Bottles 75 mm across leave a conveyor in single file on a slat chain and must cross to the next conveyor. Fill that gap and cover the wheels. Datum: middle of the file's chain, its top, and the line above its drive shaft. x goes right, y onwards.

- File's chain: 82.5 mm wide. Second chain: 101.6 mm wide, centred at x 94, its shaft at y −135.4. Both turn down about axes 75 mm below the top; their links are 38.1 mm long and stay flat, so corners swing out.
- Plastic bed left of the file's chain: ends at y −36, grows 5 mm.
- Left wall: inner face at x −146.5, its top flange's edge at x −114.5.
- Right wall: inner face at x 147.5, M5 nuts at y −35 and 55, z −12.5.
- End bar: face at y 80, M6 thread at x 47, z −179.

The next conveyor begins just past y 80. Bottles weigh 5 N each. Wet; 15 a year.

The plate must come close to two turning chains without touching them. A flat link's corner swings at √(75² + 19²) = 77.4 mm from the shaft. I add 1.2 mm of clearance, which puts the plate's edge 29 mm past each shaft at the plate's depth. The edge is therefore stepped: y 29 behind the file's chain and y −106 behind the second one. To the left it starts at y −31, which leaves the bed its 5 mm.

The top lies 0.5 mm below the chain, so a bottle slides down onto it and doesn't trip. It leaves 51 mm of plate for the file to cross, and following bottles push each one over.

It is one piece of 1.5 mm 304 sheet, laser-cut and folded twice. A short leg on the right is screwed to the wall. A long leg at the end reaches down 198 mm to the bar and closes the conveyor's end. The top has to stop at x −113.5, beside the left wall's flange. A leg no wider than that would leave a slot of 33 mm beside the wall, and fingers could reach the turning wheels through it. So the leg is 34 mm wider below the fold, to x −147.5, and laps 1 mm over the wall's end. The wider part begins 1.5 mm under the fold, so that folding doesn't tear its corner. The holes are 6.5 and 8 mm, wide enough to set the height.

The part in OpenSCAD (millimetres):

```openscad
/*
Exit plate. Takes the file from the outer chain to the next conveyor, and covers both sprockets.

The brief's datum lies at x -390.5, y 1020, z 959 here; the axes point the same ways.
*/

$fn = 96;
eps = 0.01;

COVER_T = 1.52;
SHEET_T = 3.04;
BEND_R = 1.6;
SETTING_HOLE_5 = 6.5;
SETTING_HOLE_6 = 8;
BELT_TOP = 960;
GROWTH = 5;
BAR_W = 19.05;
TABLE_START = -240;
OUTFEED_LEFT = -540;
OUTFEED_END = 1100;
OUTFEED_FLANGE = 35;
CHAIN_TOP = BELT_TOP - 1;
SLAT_T = 4;
SLAT_PITCH = 38.1;
HINGE_T = 9;
SLAT_SPROCKET_D = 124;
OUTFEED_SHAFT_Z = CHAIN_TOP - SLAT_T - HINGE_T - SLAT_SPROCKET_D / 2;
STEP_CENTRES = 135.4;
FAST_LANE_X = -390.5;
FAST_LANE_WIDTH = 82.5;
FAST_LANE_DRIVE_Y = 1020;
SLOW_LANE_X = -296.5;
SLOW_LANE_DRIVE_Y = FAST_LANE_DRIVE_Y - STEP_CENTRES;
LANES_X = (FAST_LANE_X + SLOW_LANE_X) / 2;
BED_PLAY = 1.5;
BED_SETBACK = 36;
BED_END = FAST_LANE_DRIVE_Y - BED_SETBACK;
PLATE_LEG = 18.5;
PLATE_SCREW_Z = 946.5;
EXIT_TOP = CHAIN_TOP - 0.5;
EXIT_SCREW_YS = [985, 1075];
STAND_BAR_Z = 780;

// Round holes, each from its point along the turned z axis.
module holes(d, points, turn, depth)
    for (point = points)
        translate(point) rotate(turn) translate([0, 0, -eps])
            cylinder(d = d, h = depth + 2 * eps);

// A rectangle between two x and two y values.
module field(x0, x1, y0, y1)
    translate([x0, y0]) square([x1 - x0, y1 - y0]);

// How far the flat ends short of a folded flange's outer face.
function setback(t) = BEND_R + t;

// A fold down at a flat's +x edge, centred on y. The origin lies on the flat's outer face.
module flange(length, t, height) {
    bend = setback(t);
    rotate([90, 0, 0])
        linear_extrude(length, center = true)
            polygon(concat(
                [[-eps, 0]],
                [for (a = [90:-3.75:0]) [bend * cos(a), bend * sin(a) - bend]],
                [[bend, -height], [BEND_R, -height]],
                [for (a = [0:3.75:90]) [BEND_R * cos(a), BEND_R * sin(a) - bend]],
                [[-eps, -t]]
            ));
}

// How far from a wheel's axis a plate begins, depth under the belt's top, to clear the corners of the turning links by 1.2.
function clear_of_links(radius, pitch, depth) =
    sqrt(pow(norm([radius, pitch / 2]) + 1.2, 2) - pow(radius - depth, 2));

INNER_FACE = TABLE_START - SHEET_T;

left = OUTFEED_LEFT + OUTFEED_FLANGE + 1;
right = INNER_FACE - setback(COVER_T);
end = OUTFEED_END - BEND_R;
clearance = clear_of_links(CHAIN_TOP - OUTFEED_SHAFT_Z, SLAT_PITCH, CHAIN_TOP - EXIT_TOP + COVER_T);
tip = FAST_LANE_DRIVE_Y + clearance;
start = SLOW_LANE_DRIVE_Y + clearance;
outer = FAST_LANE_X - (FAST_LANE_WIDTH / 2 + BED_PLAY);
inner = FAST_LANE_X + (FAST_LANE_WIDTH / 2 + BED_PLAY);
lap = OUTFEED_LEFT + SHEET_T - 1;  // the long leg's left edge, 1 over the wall's end

module plate() {
    difference() {
        union() {
            translate([0, 0, EXIT_TOP - COVER_T])
                linear_extrude(COVER_T)
                    difference() {
                        union() {
                            field(left, right, tip, end);
                            field(left, outer, BED_END + GROWTH, end);
                            field(inner, right, start, end);
                        }
                        translate([right, end]) circle(COVER_T);  // corner relief
                    }

            translate([right, (start + end - COVER_T) / 2, EXIT_TOP])
                flange(end - COVER_T - start, COVER_T, PLATE_LEG);

            translate([(left + right - COVER_T) / 2, end, EXIT_TOP])
                rotate([0, 0, 90])
                    flange(right - COVER_T - left, COVER_T, EXIT_TOP - STAND_BAR_Z + BAR_W);

            // keeps fingers out beside the left wall
            translate([0, OUTFEED_END + COVER_T, 0])
                rotate([90, 0, 0])
                    linear_extrude(COVER_T)
                        field(lap, left + eps, STAND_BAR_Z - BAR_W, EXIT_TOP - setback(COVER_T) - COVER_T);
        }
        holes(SETTING_HOLE_5, [for (y = EXIT_SCREW_YS) [INNER_FACE, y, PLATE_SCREW_Z]], [0, -90, 0], COVER_T);
        holes(SETTING_HOLE_6, [[LANES_X, OUTFEED_END, STAND_BAR_Z]], [-90, 0, 0], COVER_T);
    }
}

plate();
```
